A robot senses darkness with a photocell held out in front, on two identical wires that also connect it. Each wire starts in a plain 1 mm hole in the 1.6 mm circuit board and is soldered to the copper on its underside; the holes are 2.8 mm apart, side by side. From the hole, at the board's top, the back of the cell is 55.3 mm ahead, and its leads lie 3.6 mm to the right of their holes, seen from the front, and 6.35 mm up. These leads are 0.5 mm thick, 2.8 mm apart, and point back for 10 mm. A sleeve with a 4 mm bore is threaded over both wires from end to end, and one wire also has a thin insulating sleeve. A knock of 1 N at the cell, shared by the pair, must not leave a bend. Two go into each robot, so 4,000 a year.

The knock puts 0.5 N on each wire at a reach of 55 mm, or 27.5 N mm at the foot. In 0.8 mm wire that is about 550 MPa, which spring steel takes without a set and soft copper doesn't. A thicker wire would crowd the 4 mm bore: the pair already measures 3.6 mm across, before the thin sleeve.

The wire begins to bend just above the board, leans forward and aside to a height of 7 mm, then runs level. At that height it lies on top of the cell's leads. It ends 53 mm ahead of the hole and overlaps them by 7.7 mm, which gives a long solder joint.

Bends of 4 mm radius let the outer sleeve follow. Both wires have the same shape, so they run side by side without touching.

The steel is tinned for soldering, then baked to drive out the hydrogen from plating.

CAD program (CadQuery, mm):

```python
"""Probe wire."""

import cadquery as cq

BOARD_T = 1.6
LEAD_END = -BOARD_T - 1.2  # leads are clipped 1.2 under the board
WIRE_D = 0.8
PROBE_Z, PROBE_R, PROBE_L = 7, 4, 55
PROBE_KINK, PROBE_ASIDE, PROBE_AHEAD = 1.6, 3.6, 3  # it rises, leans out, then runs level
CDS_T = 2
PROBE_BENDS = [(0, 0, PROBE_KINK), (PROBE_ASIDE, -PROBE_AHEAD, PROBE_Z)]
PROBE_PATH = [(0, 0, LEAD_END), *PROBE_BENDS, (PROBE_ASIDE, CDS_T - PROBE_L, PROBE_Z)]

path = cq.Wire.makePolygon([cq.Vector(*p) for p in PROBE_PATH]).fillet(PROBE_R)
wire = cq.Workplane("XY", origin=PROBE_PATH[0]).circle(WIRE_D / 2).sweep(path)

result = wire
```
